Operators of different heights slide a control box up and down a 35 mm square aluminium mast and lock it by hand. This part is the slider. It carries a 118 x 166 mm plate, welded to one face, with a box of about half a kilogram on it, 170 mm high and 89 deep. An M8 hand screw in a separate welded boss points at one of the mast's corners, 5 mm above the slider's middle, and must press on the mast itself. Below, a bolt through the mast stops it. Above, it meets the foot of the spreader's carrier, which is pinned to the mast in steps of 53 mm. That leaves it 496 mm of mast at the setting drawn, 390 at the lowest and 708 at the highest. Greenhouse air is humid, and buttons on the box are pushed toward the mast all day.

Standard 40 x 40 x 2 square tube has a 36 mm bore, which leaves 0.5 mm a side on the mast. It slides freely and still guides well, so it only has to be sawn to length and drilled. In 6063 aluminium it resists the damp and can be welded to the plate and boss.

The length is 214 mm. That supports the whole height of the plate, and with 1 mm of total play it limits the tilt to 1 / 214, about a quarter of a degree. It also leaves 282 mm of travel between the stops at the setting drawn, and 176 mm with the carrier at its lowest.

One 9 mm hole is drilled through a corner, 5 mm above the middle, for the M8 screw. Pressing on the mast's corner draws the two opposite walls tight against it, so one screw takes out the play in both directions. A screw through a flat face would take it out in one only.

CAD program (FreeCAD, mm):

```python
"""Sleeve."""

import FreeCAD as App
import Part
from FreeCAD import Vector

CLEAR = {3: 3.4, 4: 4.5, 5: 5.5, 6: 6.6, 8: 9}  # clearance holes
TUBE_WALL = 2
CARRIER, CARRIER_R = 40, 2.5
SLEEVE_LENGTH = 214
CLAMP_UP = 5
Z = Vector(0, 0, 1)


def cross_hole(d, point, way, length):
    """A hole along way, centred on the point."""
    return Part.makeCylinder(d / 2, length, point - way * (length / 2), way)


def rounded_bar(side, radius, length):
    """A square bar along z with rounded corners, centred on the origin."""
    bar = Part.makeBox(side, side, length, Vector(-side / 2, -side / 2, -length / 2))
    corners = [e for e in bar.Edges if abs(e.Length - length) < 1e-6]
    return bar.makeFillet(radius, corners)


def square_tube(side, radius, length):
    outside = rounded_bar(side, radius, length)
    inside = rounded_bar(side - 2 * TUBE_WALL, radius - TUBE_WALL, length)
    return outside.cut(inside)


CORNER = Vector(-1, -1, 0).normalize()  # the wing screw presses on this corner of the mast

sleeve = square_tube(CARRIER, CARRIER_R, SLEEVE_LENGTH)
sleeve = sleeve.cut(cross_hole(CLEAR[8], CORNER * (CARRIER * 0.7) + Z * CLAMP_UP, CORNER, CARRIER / 2))

result = sleeve
Part.show(result)
```
